Sand must be kept out of the gap where a sprinkler's turning body meets its fixed bearing sleeve. Design the shield. It turns with the body.

Measure downward from the underside of the body's foot, which is 18.6 mm across. A socket, 15 mm in diameter, continues below the foot for 5 mm. Round it stands a coil spring, 15.8 mm inside and 17.6 mm outside, which works at a height of 5 to 6 mm and pushes up with 7 N. The spring stands on an 18 mm washer whose top is 7.0 mm below the datum.

The fixed sleeve begins at 8.5 mm with a bead, 18 mm across and 2.5 mm high. Below that is a 17 mm neck, and from 20 mm a hexagon that must stay free for a spanner.

Outdoors, wet, in sun; 300,000 a year.

The spring can do the fastening: it presses the shield's lid against the foot, so no clip or thread is needed. The lid is 1.5 mm thick, which leaves the spring 5.5 mm, and its 15.3 mm eye locates on the socket.

The skirt is 11.5 mm high in all. It reaches 3 mm down the sleeve, past the whole bead, with a gap of about 0.3 mm all round, close enough to hinder grit but free to turn. It ends 8.5 mm above the hexagon.

I mould it in black, UV-stabilised acetal with a straight pull. The tool parts round the middle of the outside, where a ridge 0.2 mm proud marks the seam, and the faces draft away from it both ways. The bore opens 0.6° downward for the core. Outside, the collar is 23.2 mm across and steps down to 20.6 mm for the lowest 4 mm.

CAD program (CadQuery, mm):

```python
"""Sand collar. z runs up from the skirt's lower end; the underside of the body's foot, the brief's datum, is at z = COLLAR_H."""

from math import radians, tan
import cadquery as cq

LEAST_DRAFT = 0.6
PLAY = 0.3
EDGE = 0.4  # height of the ridge at the seam
COLLAR_D, COLLAR_H, COLLAR_SEAM, LIP_D, LIP_H = 23.2, 11.5, 7.7, 20.6, 4
COLLAR_BORE, COLLAR_LID = 18.4, 1.5
SOCKET_D = 15


def slope(angle):
    return tan(radians(angle))


r, lip, roof, eye = COLLAR_D / 2, LIP_D / 2, COLLAR_H - COLLAR_LID, (SOCKET_D + PLAY) / 2
collar = (
    cq.Workplane("XZ")
    .polyline([
        (COLLAR_BORE / 2 + roof * slope(LEAST_DRAFT), 0), (lip - 0.1, 0), (lip, LIP_H), (r - 0.1, LIP_H),
        (r, COLLAR_SEAM), (r + 0.2, COLLAR_SEAM), (r + 0.2, COLLAR_SEAM + EDGE), (r, COLLAR_SEAM + EDGE), (r - 0.1, COLLAR_H),
        (eye, COLLAR_H), (eye, roof), (COLLAR_BORE / 2, roof),
    ])
    .close()
    .revolve(360, (0, 0, 0), (0, 1, 0))
    .faces(">Z")
    .edges(cq.selectors.RadiusNthSelector(-1))
    .chamfer(0.2)
)

result = collar
```
